- Carries the load of one castor from a thin cabinet floor into the nearest corner post.
- Datum: the castor's stem axis, on top of the 2.66 mm steel floor. Here x runs toward the cabinet's middle and y toward its side.
- Stem: M12, standing 22.3 mm above the floor. Its lock nut is 18 mm across flats and 14.4 mm high.
- Post: steel tube, 25.4 mm square. Its near face lies at y = 39.6 mm and runs from x = 33 to 58.4 mm.
- Load: 400 N upward. The wheel touches the ground up to 25 mm from the stem axis, in any direction.
- The four corners are mirror images of each other; a single part number is wanted.
- Floor and frame are coated together afterwards.
- 240 a year.

A castor bolted through 2.66 mm sheet would flex it at every door sill. A thick plate ties stem and post together instead.

It is a 100 mm square of S235, laser-cut and 6.35 mm thick, welded to floor and post. The nut limits the thickness: 22.3 - 14.4 leaves 7.9 mm, so 6.35 mm still gives the lock nut its full thread.

The 12.5 mm hole lies 10.4 mm off the middle in both directions. One edge then meets the post's face at 39.6 mm, while the plate reaches 60.4 mm the other way and passes the post's whole width. Because both offsets are equal, the same piece fits all four corners by turning.

At worst the wheel's contact lies 39.6 + 25 = 64.6 mm from the post. Over the post's 25.4 mm width, 400 × 64.6 / (25.4 × 6.35² / 6) gives about 150 MPa in bending, and about 200 with the twist from the post's sideways offset, when the wheel trails slantwise. S235 yields at 235.

CAD program (CadQuery, mm):

```python
"""Castor plate. Takes a castor's load from the floor tray to the post.

Drawn with x running away from the cabinet's middle, against the brief's x, so the post lies toward -x and +y.
"""

import cadquery as cq

HALF_W = 300
SKIN_T = 1.52
TUBE = 25.4
POST = HALF_W - 2 * SKIN_T - TUBE / 2
CASTORS = (330, 232)
CASTOR_PLATE = (100, 6.35)
CASTOR_OFFSET = CASTORS[1] + CASTOR_PLATE[0] / 2 - POST + TUBE / 2

plate = (
    cq.Workplane("XY")
    .center(-CASTOR_OFFSET, -CASTOR_OFFSET)
    .box(CASTOR_PLATE[0], CASTOR_PLATE[0], CASTOR_PLATE[1], centered=(True, True, False))
    .edges("|Z")
    .fillet(2)
    .faces(">Z")
    .workplane(origin=(0, 0, 0))
    .hole(12.5)
)

result = plate
```
